This hood covers the electronics of a spraying drone against rain, pesticide and washing. A mechanic lifts it straight off while the arms stay in place.

Heights are from the plane of the arms' axes, distances from the centre.

- Six M3 posts end at +53 mm, on a 116 mm radius at 0°, 60° and so on. Their screws have rubber sealing washers, 7 mm across, under the heads.
- Tallest unit inside: 72 x 46 mm in plan, centred 10 mm forward, top at +53.5 mm.
- Six arms leave at 30°, 90° and so on. Each wears a rubber collar 41.6 mm across, from 147 to 157 mm out, with a 47 mm flange beyond. Below the arm's axis the collar is square, equally wide, and presses on the lower shell's rim.
- A lower shell ends at -21.5 mm. Its rim has flats 153 mm out at the arms and 138 mm between them. It carries foam tape 4 mm thick, to be squeezed by about two fifths.
- Loads: hands, wash jets and wind.
- 1,000 a year.

At 1,000 a year a large, thin shell suits vacuum forming over a single raised tool. I use ABS, with a wall of 1.5 mm after forming. The skin measures about 155,000 mm² over a plan of 73,000 mm², so the sheet thins to about half and must start at 3 mm. The sides slope by 3° so that the shell releases, and the top is a shallow dome of 720 mm radius, 13 mm clear of the tallest unit, with a raised spine that stiffens it.

The plan follows the lower shell's six lobes, and the rim hangs past that shell's edge so that water runs off outside the foam.

Each arm gets a 41 mm wide arch, slightly narrower than its collar, so the rubber is pressed. The arches are open at the bottom, which lets the hood lift straight up.

At each post a dimple brings the skin down to the post's top, and the screw pulls on a supported spot. The arches are routed and the 3.4 mm holes drilled after forming.

The part in FreeCAD (millimetres):

```python
"""Canopy."""

import math
import FreeCAD as App
import Part
from FreeCAD import Vector

ARM_Z = 472  # height of the arm tubes' axes
ARM_ANGLES = [30 + 60 * k for k in range(6)]
M3_FREE = 3.4
PLATE_T = 2
SEAT_H = 21
TOP_Z = ARM_Z + SEAT_H
SHELL_T = 1.5
CANOPY_PLAN = (157, 37, 142, 17, 16)
CANOPY_Z, CANOPY_DRAFT = 441, 3
DOME_TOP, DOME_R, SHOULDER_R = 542, 720, 7
SPINE_AXIS_Z = 468
SPINE = [(-122, 524), (-102, 537), (-85, 547), (-58, 557), (-10, 561.5), (55, 555), (95, 544), (136, 522)]
CANOPY_POST_R, CANOPY_POST_H = 116, 30
CANOPY_POSTS = [(CANOPY_POST_R * math.cos(math.radians(a)), CANOPY_POST_R * math.sin(math.radians(a))) for a in range(0, 360, 60)]
CANOPY_SEAT_Z = TOP_Z + PLATE_T + CANOPY_POST_H + SHELL_T
ARCH_D = 41
SEAL_X = 147
ORIGIN, X_DIR, Z_DIR = Vector(0, 0, 0), Vector(1, 0, 0), Vector(0, 0, 1)


def tan(degrees):
    return math.tan(math.radians(degrees))


def star(lobe_r, lobe_half, scallop_r, scallop_half, corner, inset, z):
    """The body's plan: a lobe at each arm and a scallop between."""
    sector = [(0, lobe_r, -lobe_half), (0, lobe_r, lobe_half), (30, scallop_r, -scallop_half), (30, scallop_r, scallop_half)]
    corners = [App.Rotation(Z_DIR, arm + turn).multVec(Vector(x, y, z)) for arm in ARM_ANGLES for turn, x, y in sector]
    arcs = []
    for i, p in enumerate(corners):
        before = p - corners[i - 1]
        after = corners[(i + 1) % len(corners)] - p
        side = 1 if before.cross(after).z > 0 else -1  # -1 at the hollow corners
        n1 = before.cross(Z_DIR).normalize()
        n2 = after.cross(Z_DIR).normalize()
        middle = (n1 + n2).normalize()
        centre = p - (n1 + n2) * (side * corner / (1 + n1.dot(n2)))
        reach = side * corner - inset
        arcs.append([centre + n * reach for n in (n1, middle, n2)])
    edges = []
    for i, arc in enumerate(arcs):
        edges.append(Part.Arc(*arc).toShape())
        edges.append(Part.LineSegment(arc[2], arcs[(i + 1) % len(arcs)][0]).toShape())
    return Part.Wire(edges)


def shell_plan(inset, z):
    """The canopy's plan at a height, drawn in by the draft."""
    return star(*CANOPY_PLAN, inset + (z - CANOPY_Z) * tan(CANOPY_DRAFT), z)


def canopy_form(inset, below=0):
    """The canopy as a solid, inset under its skin and carried on below its rim."""
    form = Part.makeLoft([shell_plan(inset, CANOPY_Z - below), shell_plan(inset, DOME_TOP + 2)], True, True)
    dome = Part.makeSphere(DOME_R - inset)
    dome.rotate(ORIGIN, X_DIR, 90)  # keeps the poles and the seam off the canopy
    dome.translate(Vector(0, 0, DOME_TOP - DOME_R))
    form = form.common(dome)
    shoulder = [e for f in form.Faces if isinstance(f.Surface, Part.Sphere) for e in f.Edges]
    form = form.makeFillet(SHOULDER_R - inset, shoulder)

    curve = Part.BSplineCurve()
    curve.interpolate([Vector(x, z - SPINE_AXIS_Z, 0) for x, z in SPINE])
    crest = curve.toShape()
    points = []
    for k in range(13):
        u = curve.parameterAtDistance(curve.length() * k / 12, curve.FirstParameter)
        points.append(crest.valueAt(u) + crest.tangentAt(u).cross(Z_DIR) * inset)
    top = Part.BSplineCurve()
    top.interpolate(points)
    sides = Part.makePolygon([points[0], Vector(points[0].x, 0, 0), Vector(points[-1].x, 0, 0), points[-1]])
    spine = Part.Face(Part.Wire([*sides.Edges, top.toShape()]))  # the spine
    spine.rotate(ORIGIN, X_DIR, 15)
    spine.translate(Vector(0, 0, SPINE_AXIS_Z))
    form = form.fuse(spine.revolve(Vector(0, 0, SPINE_AXIS_Z), X_DIR, 150)).removeSplitter()

    seat_r = 4.5 + inset * tan(20)
    for x, y in CANOPY_POSTS:  # dimples for the screws
        form = form.cut(Part.makeCone(seat_r, seat_r + 25 * tan(40), 25, Vector(x, y, CANOPY_SEAT_Z - inset)))
    return form


canopy = canopy_form(0).cut(canopy_form(SHELL_T, 2))

arch_x, arch_r, arch_foot = SEAL_X - 5, ARCH_D / 2, ARM_Z - 60
crown = Part.Arc(Vector(arch_x, arch_r, ARM_Z), Vector(arch_x, 0, ARM_Z + arch_r), Vector(arch_x, -arch_r, ARM_Z))
legs = Part.makePolygon([
    Vector(arch_x, -arch_r, ARM_Z),
    Vector(arch_x, -arch_r, arch_foot),
    Vector(arch_x, arch_r, arch_foot),
    Vector(arch_x, arch_r, ARM_Z),
])
arch = Part.Face(Part.Wire([crown.toShape(), *legs.Edges])).extrude(Vector(25, 0, 0))
for angle in ARM_ANGLES:  # an arch over each arm
    canopy = canopy.cut(arch.rotated(ORIGIN, Z_DIR, angle))

for x, y in CANOPY_POSTS:
    canopy = canopy.cut(Part.makeCylinder(M3_FREE / 2, 8, Vector(x, y, CANOPY_SEAT_Z - 4)))

result = canopy.removeSplitter()
Part.show(result)
```
